A cover closes the outer face of a robotic mower's drive wheel and keeps grass out of the hub; 40,000 are needed a year. Measured inward from the tyre's outer face, the wheel's pocket has a radius of 94.2 to 94.5 mm and ends at 13 mm on a web 3 mm thick, with five slots of 3.8 × 8.6 mm centred at radius 67.4 mm, and the wheel screw's head rises to 3 mm below the face. A decorative five-spoke star is cemented on outside: its back is flat to radius 61 mm and falls 1.1 mm by its edge at radius 79 mm, its five 2.6 mm pegs sit at radius 51 mm on the same rays as the slots, and it hides whatever lies over them. The cover sees sun, wet grass and knocks, and must come off for service.

Sun and knocks on a visible part suit ASA, and the volume suits injection moulding. The cap is a 2 mm dish whose skirt stands on the web, so a knock goes into the wheel and not into the fastening. Its outside radius of 94 mm leaves 0.35 to 0.5 mm in the pocket. The flat middle's underside lies 1.5 mm below the tyre's face, which clears the screw head by 1.5 mm.

Five hooks, 8 mm wide, pass the web's slots. Each barb must bend in about 0.5 mm over a free length of 14 mm; at 1.6 mm thick that strains it 1.5 × 1.6 × 0.5 / 14² = 0.6%, which ASA stands. The catches are square, so for service they are pushed in from behind the web. A window through the face over each barb lets the mould form it without a slide, and the star hides the windows. The peg holes are 3 mm, which leaves room for cement and for tolerance between five pegs.

The part in FreeCAD (millimetres):

```python
"""Wheel cap. z = 0 is the tyre's outer face, and z points outward."""

import math
import FreeCAD as App
import Part
from FreeCAD import Vector

TUB_WALL = 3  # thickness of the wheel's web
FINE_DRAFT = 0.6  # bosses, ribs and deep walls
CAP_R, CAP_GROOVE_R, CAP_FLAT_R, CAP_CROWN, CAP_EDGE, CAP_WALL = 94, 91, 61, 0.5, -1.5, 2
SPOKES = 5
PEG_R = 51
PEG_ANGLE = 28
PEG_HOLE_D = 3
HOOK_R, HOOK_W, HOOK_T, HOOK_BARB = 69, 8, 1.6, 0.6
WEB_Z = -13


def slope(degrees):
    return math.tan(math.radians(degrees))


def oblong(x, y, length, width, z):
    points = [Vector(x + i * length / 2, y + j * width / 2, z) for i, j in ((-1, -1), (1, -1), (1, 1), (-1, 1))]
    return Part.makePolygon(points + points[:1])


def drafted(x, y, length, width, z0, z1, draft):
    """An oblong block, full size at z0, narrowing toward z1 (widening, if the draft is negative)."""
    by = abs(z1 - z0) * slope(draft)
    return Part.makeLoft([oblong(x, y, length, width, z0), oblong(x, y, length - 2 * by, width - 2 * by, z1)], True, True)


def profile_face(profile, y=0):
    """A face parallel to the XZ plane from (x, z) points."""
    points = [Vector(x, y, z) for x, z in profile]
    return Part.Face(Part.makePolygon(points + points[:1]))


def turned(profile):
    """A solid of revolution about z from (radius, z) points."""
    return profile_face(profile).revolve(Vector(0, 0, 0), Vector(0, 0, 1), 360)


def around(shape):
    """Copies of the shape at every spoke, from PEG_ANGLE on."""
    return [shape.rotated(Vector(0, 0, 0), Vector(0, 0, 1), PEG_ANGLE + i * 360 / SPOKES) for i in range(SPOKES)]


def cap_face(lift):
    """The wheel cap's outer face, lifted along the axis, as (radius, z) points."""
    return [(0, CAP_CROWN + lift), (CAP_FLAT_R, CAP_CROWN + lift), (CAP_R, CAP_EDGE + lift)]


def hook_window():
    """Through the cap, over a hook's barb; the star hides it."""
    return drafted(HOOK_R + 1.5, 0, 3, HOOK_W + 1, WEB_Z - TUB_WALL - 0.1, 4, -FINE_DRAFT)


catch = WEB_Z - TUB_WALL - 0.1
hook = drafted(HOOK_R - HOOK_T / 2 + 0.2, 0, HOOK_T + 0.8, HOOK_W, -0.5, catch, FINE_DRAFT)
barb_w = HOOK_W - 0.6
barb = profile_face([
    (HOOK_R - HOOK_T + 0.1, catch),
    (HOOK_R - HOOK_T + 0.2, catch - 2.8),
    (HOOK_R - 0.3, catch - 2.8),
    (HOOK_R + HOOK_BARB + 0.2, catch - 0.6),
    (HOOK_R + HOOK_BARB + 0.2, catch),
], -barb_w / 2).extrude(Vector(0, barb_w, 0))
hook = hook.fuse(barb).removeSplitter()

under = cap_face(-CAP_WALL)
cap = turned(cap_face(0) + [
    (CAP_R - 0.15, WEB_Z),
    (CAP_R - 1.8, WEB_Z),
    (CAP_R - CAP_WALL, under[2][1] + 0.1),
    under[1],
    under[0],
])
cap = cap.cut(turned([
    (CAP_GROOVE_R - 0.6, 0),
    (CAP_GROOVE_R - 0.3, CAP_EDGE - 0.4),
    (CAP_GROOVE_R + 0.3, CAP_EDGE - 0.4),
    (CAP_GROOVE_R + 0.6, 0),
]))
cap = cap.fuse(around(hook)).removeSplitter()
cap = cap.cut(around(hook_window()))
peg_hole = Part.makeCylinder(PEG_HOLE_D / 2, CAP_WALL + 2, Vector(PEG_R, 0, CAP_CROWN - CAP_WALL - 1))
cap = cap.cut(around(peg_hole)).removeSplitter()

result = cap
Part.show(result)
```
